Each contact of a soldered-in test socket has a sprung plunger, and this part houses it and leads the current into the board. Heights z in mm from the board's top.
- Board: 1.6 thick, 0.8 plated hole.
- Moulded seat, entered from above: 0.7 hole up to z 1.05, then a step, then 1.15 (+0.06/0) straight to z 2.9 and slightly wider above. The resin's surface is at z 4.2.
- Once soldered, the part must hold the moulding down by that step.
- Plunger: head 0.75 across, z 3.7 to 4.29, narrowing to a 0.45 tip at z 4.53. It slides down 0.7, stops there, and must not come out.
- Spring under it: 0.6 outside, 2.45 long as fitted, 1.5 solid.
- 0.5 A; -30 to 150 °C; 30,000 a year.

It is turned from phosphor bronze rod, which conducts, solders and lets a thin rim be rolled without lead in the alloy. Gold over nickel keeps the bore's contact resistance low.

A 0.55 tail reaches 3.0 below the board's top, 1.4 through the board. The shoulder at z 1.05 lands on the moulding's step and clamps it once the tail is soldered.

A plain 1.08 pilot leads into the seat. Above it, a straight knurl of 13 teeth has crests at 1.23 to bite the 1.15 bore. The flat collar at z 3.8 is where a hollow punch presses, clear of the rim.

The bore is 0.8 for the plunger's head and 0.65 for the spring. The step between them, at z 3.0, ends the 0.7 stroke with the spring 0.25 short of solid. After filling, the rim is rolled in to a 0.55 mouth, which traps the head. A 0.4 side vent lets the plating baths flow through.

The model, in build123d:

```python
"""Barrel. The probe's barrel and tail; its rim is rolled in over the plunger's head."""

from math import radians, tan
from build123d import *

KNURL_L = 1.0
NECK_D, RIM_Z, RIM_H = 0.95, 4.45, 0.2
BARREL_D, COLLAR_Z = 1.15, 3.8  # a hollow punch presses the probe in by the flat collar under its neck
CREST_D, KNURL_Z, KNURL_TEETH, KNURL_DEPTH = 1.23, 1.9, 13, 0.15
PILOT_D = CREST_D - KNURL_DEPTH  # leads into the seat, and is the knurl's blank
VENT_D, VENT_Z = 0.4, 1.55  # lets the plating baths through the bore
TAIL_D = 0.55
TAIL_L = 3.0
TAIL_CHAMFER = 0.1
SHOULDER_Z, BORE_D, SPRING_BORE_D, MOUTH_D = 1.05, 0.8, 0.65, 0.55
DRILL_ANGLE = 140
DRILL_CONE = SPRING_BORE_D / 2 / tan(radians(DRILL_ANGLE / 2))
HEAD_Z = 3.7
STROKE = 0.7
SPRING_Z = 1.25
rolled = True

r, pilot, neck, bore, step, tail = (d / 2 for d in (BARREL_D, PILOT_D, NECK_D, BORE_D, SPRING_BORE_D, TAIL_D))
crest, grip_z, neck_z, step_z = CREST_D / 2, KNURL_Z + KNURL_L, RIM_Z - RIM_H, HEAD_Z - STROKE
mouth = MOUTH_D / 2 if rolled else bore
with BuildPart() as barrel:
    with BuildSketch(Plane.XZ):
        Polygon((0, -TAIL_L), (tail - TAIL_CHAMFER, -TAIL_L), (tail, TAIL_CHAMFER - TAIL_L), (tail, SHOULDER_Z),
                (pilot, SHOULDER_Z), (pilot, KNURL_Z), (crest, KNURL_Z), (crest, grip_z), (pilot, grip_z),
                (r, step_z), (r, COLLAR_Z), (neck, COLLAR_Z), (neck, neck_z),
                (mouth + neck - bore, RIM_Z), (mouth, RIM_Z), (bore, neck_z), (bore, step_z), (step, step_z),
                (step, SPRING_Z), (0, SPRING_Z - DRILL_CONE), align=None)
    revolve(axis=Axis.Z)

    # the knurl's flutes, and the vent
    with BuildSketch(Plane.XY.offset(KNURL_Z)):
        with PolarLocations(crest, KNURL_TEETH):
            RegularPolygon(KNURL_DEPTH, 4)
    extrude(amount=KNURL_L, mode=Mode.SUBTRACT)
    with Locations((r, 0, VENT_Z)):
        Cylinder(VENT_D / 2, BARREL_D, rotation=(0, 90, 0), mode=Mode.SUBTRACT)

result = barrel.part
```
